We need the upper housing of a round robot vacuum. It closes the case, holds the removable dust bin and lets the fan's air out at the tail. Datum: machine centre, floor z 0, nose toward −y.

- Base: meets it at z 32, radius 145, behind y 6. Six screw towers end at z 58, at (±51, −111), (±128, 17), (±70, 107). Each passes a 2.9 thread-forming screw up into the housing.
- Bumper, ahead of y 6: inner radius 142.5 or more, moves in 3.5; its links and levers need x ±60 up to z 49.
- Bin: x ±50, y −25.3 to 114, underside z 26, stepping to 53 behind y 48. Its latches hook at z 41.8, x ±54, y 31.
- Air: inlet gasket 70 x 18 at y −15.7; fan seat 42.4 across at y 92.
- Lid: 196 across at y 28, z 75 to 77; three catches hook at z 61, at the front and ±115°.
- Start key 22 across at y −94, receiver 10 at y −122, rocker switch 21 x 15 at (−66, 68).
- Key board, hung under the deck: top face z 65.6, two 2.2 thread-forming screws at (±17, −104). The rocker's two 1.1 wires run along x −76 at z 70.5, and need holding at y −8 and 43.

People lift the 17 N machine by it. 50,000 a year.

The part is a large cover with deep wells, wanted 50,000 times a year, so it is injection moulded in ABS with 2 mm walls, 1.6 at the sides of the bin's well.

The lid's recess, the bin's stepped well, the finger wells and the switch's seat all open upward and draw with the cavity. The bin stands on narrow rests 2 mm above the well's floor. Wells beside the bin give fingers room, and slots in their floors let the latches hook underneath. Short walls hang down to z 61 for the lid's catches, and a funnel leads each catch in.

Ahead of y 6 the wall steps in to about radius 138.5, which leaves the bumper its 3.5 mm, and a notch lets its links through.

Thirteen slots of 3 x 10 at the tail pass the exhaust. They face backward, so they need the tool's one slide. Ribs 1.2 thick stiffen the deck round the recess and tie the six screw bosses to the wall.

Two forks under the deck guide the rocker's wires but do not yet hold them: they open downward, and their gap is 2.8 mm where the two wires side by side fill 2.2. A dab of hot-melt glue must be added in each fork once the wires are laid in.

CAD program (CadQuery, mm):

```python
"""Top shell."""

import math
import cadquery as cq

WALL = 2
THIN = 1.6
DRAFT, RIB_DRAFT = 1, 0.75
PILOT = 2.4
BOSS = 6.4
SMALL_PILOT = 1.8
SMALL_BOSS = 4.8
SIDES = (1, -1)  # left, right
RADIUS = 145
HEIGHT, SEAM, SHOULDER = 77, 32, 8
SPLIT_Y = 6  # the rear's full radius begins here
TOWERS = [(side * x, y) for side in SIDES for x, y in ((51, -111), (128, 17), (70, 107))]
TOWER_TOP = 58
DUCT_X = 32
DUCT_FRONT = -21.5
DUCT_REAR = -9.8
THROAT_LAND = 3.1
FAN_Y = 92
EYE_D = 30
BROW_R, BROW_LOW, BROW_NOTCH = 138.4, 50, 72
LID_Y, LID_R, RECESS_DEPTH, CATCHES, CATCH_W, CATCH_Z = 28, 98, 2.5, (0, 115, -115), 7, 61
SCOOP_W, SCOOP_Y, SCOOP_Z = 36, 117, 64
BIN_X, BIN_FRONT, BIN_REAR, BIN_STEP_Y, BIN_LOW, BIN_SHELF, BIN_TOP = 50, -25.3, 114, 48, 26, 53, 72
GRIP_X = 70
GRIP_FRONT = 3
GRIP_REAR = 46
GRIP_Z = 44
LATCH_Y = 31
LATCH_W = 18
LATCH_EDGE = 3.4
LATCH_PLAY = 0.2
ROCKER_AT = (-66, 68)
ROCKER_Z = 69
ROCKER_FORKS, ROCKER_LEAD_Z = [(-76, y) for y in (-8, 43)], 70.5
VENTS, VENT_PITCH, VENT_SIZE, VENT_Z = 13, 6.5, (3, 10), 42
BUTTON_Y = -94
BUTTON_D = 22
DOME_Y = -122
DOME_D = 10
KEY_BOARD_Z = 64
KEY_SCREWS = [(side * 17, -104) for side in SIDES]
BOARD_T = 1.6
WIRE = 1.1


def tan(angle):
    return math.tan(math.radians(angle))


DECK, RECESS_FLOOR = HEIGHT - WALL, HEIGHT - RECESS_DEPTH
LATCH_Z = GRIP_Z - WALL - LATCH_PLAY


def panel(x0, x1, y0, y1, radius=0):
    sketch = cq.Sketch().push([((x0 + x1) / 2, (y0 + y1) / 2)]).rect(abs(x1 - x0), abs(y1 - y0)).reset()
    return sketch.vertices().fillet(radius).reset() if radius else sketch


def centred(width, length, radius=0, at=(0, 0)):
    return panel(at[0] - width / 2, at[0] + width / 2, at[1] - length / 2, at[1] + length / 2, radius)


def prism(sketch, start, end, draft=0, on="XY"):
    """Extrudes a sketch from start, where it has its size, to end. A draft narrows it on the way."""
    return cq.Workplane(on).workplane(offset=start).placeSketch(sketch).extrude(end - start, taper=draft)


def copies(solid, places):
    """The solid at each of the locations."""
    return cq.Workplane(obj=cq.Compound.makeCompound([solid.val().moved(place) for place in places]))


def turned(angle):
    return cq.Location((0, 0, 0), (0, 0, 1), angle)


def lathe(*profile, at=((0, 0),)):
    """Revolves a profile of (radius, z) about an upright axis at each point."""
    solid = cq.Workplane("XZ").polyline(profile).close().revolve(360, (0, 0, 0), (0, 1, 0))
    return copies(solid, [cq.Location((x, y, 0)) for x, y in at])


def bosses(points, diameter, root, top, draft=RIB_DRAFT):
    """Round bosses that have their diameter at the top and thicken toward the root."""
    return lathe((0, root), (diameter / 2 + abs(top - root) * tan(draft), root), (diameter / 2, top), (0, top), at=points)


def holes(points, diameter, mouth, end, lead=0.0):
    """Straight holes, with a lead-in chamfer at the mouth."""
    entry = [(diameter / 2 + lead, mouth), (diameter / 2, mouth + math.copysign(lead, end - mouth))] if lead else [(diameter / 2, mouth)]
    return lathe((0, mouth), *entry, (diameter / 2, end), (0, end), at=points)


def cored(points, diameter, mouth, end, lead=0.3):
    """Deep holes, which narrow from the mouth so that their pins draw."""
    far = diameter / 2 - (abs(end - mouth) - lead) * tan(RIB_DRAFT)
    return lathe((0, mouth), (diameter / 2 + lead, mouth), (diameter / 2, mouth + math.copysign(lead, end - mouth)),
                 (far, end), (0, end), at=points)


def ahead_of_split(w=0.0):
    """All that lies ahead of the step in the rim, or of the inner face of a wall of w there."""
    y = lambda z: SPLIT_Y + w + (z - SEAM) * tan(RIB_DRAFT)
    side = [(-2 * RADIUS, 0), (y(0), 0), (y(2 * HEIGHT), 2 * HEIGHT), (-2 * RADIUS, 2 * HEIGHT)]
    return cq.Workplane("YZ").polyline(side).close().extrude(2 * RADIUS, both=True)


def bin_outline(more=0.0):
    """The bin's rim."""
    return (
        panel(-BIN_X - more, BIN_X + more, BIN_FRONT - more, BIN_REAR + more)
        .vertices("<Y").fillet(8 + more).reset()
        .vertices(">Y").fillet(28 + more).reset()
    )


def stepped_tub(more, low, shelf, top):
    """A tub of the bin's shape, larger by more: deep in front, with a shelf over the fan."""
    step = BIN_STEP_Y + more
    under_shelf = (
        cq.Workplane("YZ")
        .polyline([(step - 0.6, 0), (2 * RADIUS, 0), (2 * RADIUS, shelf), (step + 0.4, shelf)]).close()
        .extrude(RADIUS, both=True)
    )
    return prism(bin_outline(more + (top - BIN_TOP) * tan(DRAFT)), top, low, DRAFT).cut(under_shelf)


def crown(w):
    """The top shell as a full solid (w = 0), or the room that a wall of w leaves in it."""
    low = SEAM - w
    brow = ahead_of_split(w).cut(
        lathe((0, 0), (BROW_R - w + 0.8, 0), (BROW_R - w, HEIGHT + 1), (0, HEIGHT + 1))
    )
    return (
        lathe((0, low), (RADIUS - w, low), (RADIUS - w - 0.8, HEIGHT - w), (0, HEIGHT - w))
        .edges(">Z").fillet(SHOULDER - w)
        .cut(brow)
    )


def hollows(w):
    """The lid's recess with the wells in it (w = 0), or their bulk with a wall of w."""
    top = HEIGHT + 1 if not w else HEIGHT - w / 4
    # open to the tail, it takes two fingertips under the lid's edge
    scoop = prism(panel(-SCOOP_W / 2 - w, SCOOP_W / 2 + w, SCOOP_Y - w, RADIUS + 20, 6 + w), top, SCOOP_Z - w, DRAFT)
    if w:
        scoop = scoop.intersect(crown(1))
    floor, radius = RECESS_FLOOR - w, LID_R + 0.65 + w
    return (
        lathe((0, floor), (radius - (top - floor) * tan(DRAFT), floor), (radius, top), (0, top), at=[(0, LID_Y)])
        .union(stepped_tub(1 + w * THIN / WALL, BIN_LOW - WALL - w, BIN_SHELF - WALL - w, DECK))
        .union(prism(panel(-GRIP_X - w, GRIP_X + w, GRIP_FRONT - w, GRIP_REAR + w, 8 + w), DECK, GRIP_Z - w, DRAFT))
        .union(prism(centred(18 + 2 * w, 24 + 2 * w, 1.5 + w, ROCKER_AT), DECK, ROCKER_Z - w, DRAFT))
        .union(scoop)
    )


def latch_slots():
    """The bin's latches pass down through them, and catch under the floors of the grip wells."""
    x0, x1, half = BIN_X - 1, BIN_X + LATCH_EDGE, LATCH_W / 2 + 1
    flare = (WALL + 0.5) * tan(RIB_DRAFT)
    upper = panel(x0 - flare, x1 + flare, LATCH_Y - half - flare, LATCH_Y + half + flare)
    lower = panel(x0, x1, LATCH_Y - half, LATCH_Y + half)
    return (
        prism(upper, GRIP_Z + 0.5, GRIP_Z - WALL, RIB_DRAFT)
        .union(prism(lower, GRIP_Z - WALL, LATCH_Z - 4.5, 3))
        .mirror("YZ", union=True)
    )


def vent_slots(reach=RADIUS + 1):
    slots = (
        cq.Sketch()
        .push([((k - (VENTS - 1) / 2) * VENT_PITCH, VENT_Z) for k in range(VENTS)])
        .rect(*VENT_SIZE)
        .reset().vertices().fillet(1.2).reset()
    )
    return prism(slots, -RADIUS + 12, -reach, on="XZ")


def at_catches(solid):
    """A solid at each of the lid's catches; its -y points outward from the lid's edge."""
    return copies(solid, [cq.Location((0, LID_Y, 0)) * turned(angle) * cq.Location((0, -LID_R, 0)) for angle in CATCHES])


def catch_slots():
    """Each has a funnel for its mouth."""
    half = CATCH_W / 2 + 1.5
    slot, mouth = panel(-half, half, -0.3, 3.6), panel(-half - 1.5, half + 1.5, -0.8, 5.1)
    funnel = (
        cq.Workplane("XY", origin=(0, 0, RECESS_FLOOR - 1.5))
        .placeSketch(slot, mouth.moved(cq.Location((0, 0, 1.5))))
        .loft(ruled=True)
    )
    return at_catches(
        prism(slot, RECESS_FLOOR - WALL - 0.1, RECESS_FLOOR)
        .union(funnel)
        .union(prism(mouth, RECESS_FLOOR, HEIGHT + 1))
    )


def brow_notch():
    """The opening through which the bumper's links and levers reach."""
    front = [(BROW_NOTCH + 3, SEAM - 1), (BROW_NOTCH, BROW_LOW), (-BROW_NOTCH, BROW_LOW), (-BROW_NOTCH - 3, SEAM - 1)]
    return (
        cq.Workplane("XZ").workplane(offset=RADIUS / 2)
        .polyline(front).close().extrude(RADIUS / 2)
        .edges("|Y and >Z").fillet(2)
    )


def deck_ribs():
    """Ribs that stiffen the deck round the lid and tie the screw bosses to the wall."""
    spokes = [
        prism(panel(math.hypot(x, y) + 2.5, RADIUS, -0.6, 0.6), DECK + 0.5, DECK - 7, RIB_DRAFT)
        .rotate((0, 0, 0), (0, 0, 1), math.degrees(math.atan2(y, x))).val()
        for x, y in TOWERS
    ]
    fan = copies(
        prism(panel(LID_R + 1.5, 2 * LID_R, -0.6, 0.6), DECK + 0.5, DECK - 6, RIB_DRAFT),
        [cq.Location((0, LID_Y, 0)) * turned(angle)
         for angle in (-130, -145, -160, -175, -5, -20, -35, -50, 15, 30, 150, 165)],
    )
    return cq.Workplane(obj=cq.Compound.makeCompound(spokes)).union(fan).intersect(crown(1))


def wire_forks():
    """Pairs of prongs that take a pair of wires along y."""
    low, root = ROCKER_LEAD_Z - 3, RECESS_FLOOR - 1
    flare = (root - low) * tan(RIB_DRAFT)
    prong = prism(panel(WIRE + 0.3 - flare, WIRE + 1.5 + flare, -2 - flare, 2 + flare), root, low, RIB_DRAFT)
    return copies(prong, [cq.Location((x, y, 0)) * turned(angle) for x, y in ROCKER_FORKS for angle in (0, 180)])


def make_top_shell():
    well, clear = BIN_LOW - WALL, THROAT_LAND + 0.6
    part = (
        crown(0)
        .cut(crown(WALL))
        .cut(brow_notch())
        .union(deck_ribs())
        .union(hollows(WALL))
        .union(at_catches(prism(panel(-CATCH_W, CATCH_W, -2.4, -0.3), RECESS_FLOOR - WALL + 0.2, CATCH_Z, RIB_DRAFT)))
        .union(wire_forks())
        .union(bosses(TOWERS, BOSS + 0.4, DECK + 0.5, TOWER_TOP))
        .union(bosses(KEY_SCREWS, SMALL_BOSS, DECK + 0.5, KEY_BOARD_Z + BOARD_T))
        .cut(hollows(0))
    )
    # Rests for the bin
    front_rest = prism(panel(BIN_X - 12, BIN_X - 10.8, -5, BIN_STEP_Y - 8), well - 1, BIN_LOW)
    rear_rest = prism(panel(BIN_X - 12, BIN_X - 10.8, BIN_STEP_Y + 10, FAN_Y), BIN_SHELF - WALL - 1, BIN_SHELF)
    part = part.union(front_rest.mirror("YZ", union=True)).union(rear_rest.mirror("YZ", union=True))
    # Openings
    return (
        part
        .cut(prism(panel(-DUCT_X - clear, DUCT_X + clear, DUCT_FRONT - clear, DUCT_REAR + clear, 1), well - 3, well + 0.5))
        .cut(holes([(0, FAN_Y)], EYE_D + 21, BIN_SHELF - WALL + 0.1, BIN_SHELF - 2 * WALL - 1))
        .cut(prism(centred(12.9, 19.2, at=ROCKER_AT), ROCKER_Z - 3, ROCKER_Z + 1))  # for a 21 x 15 snap-in rocker switch
        .cut(catch_slots())
        .cut(latch_slots())
        .cut(holes([(0, BUTTON_Y)], BUTTON_D + 0.5, HEIGHT, DECK - 1, 0.6))
        .cut(holes([(0, DOME_Y)], DOME_D + 0.3, HEIGHT, DECK - 1, 0.3))
        .cut(vent_slots())
        .cut(cored(TOWERS, PILOT, TOWER_TOP, DECK - 0.5))
        .cut(cored(KEY_SCREWS, SMALL_PILOT, KEY_BOARD_Z + BOARD_T, DECK - 0.5))
    )


result = make_top_shell()
```
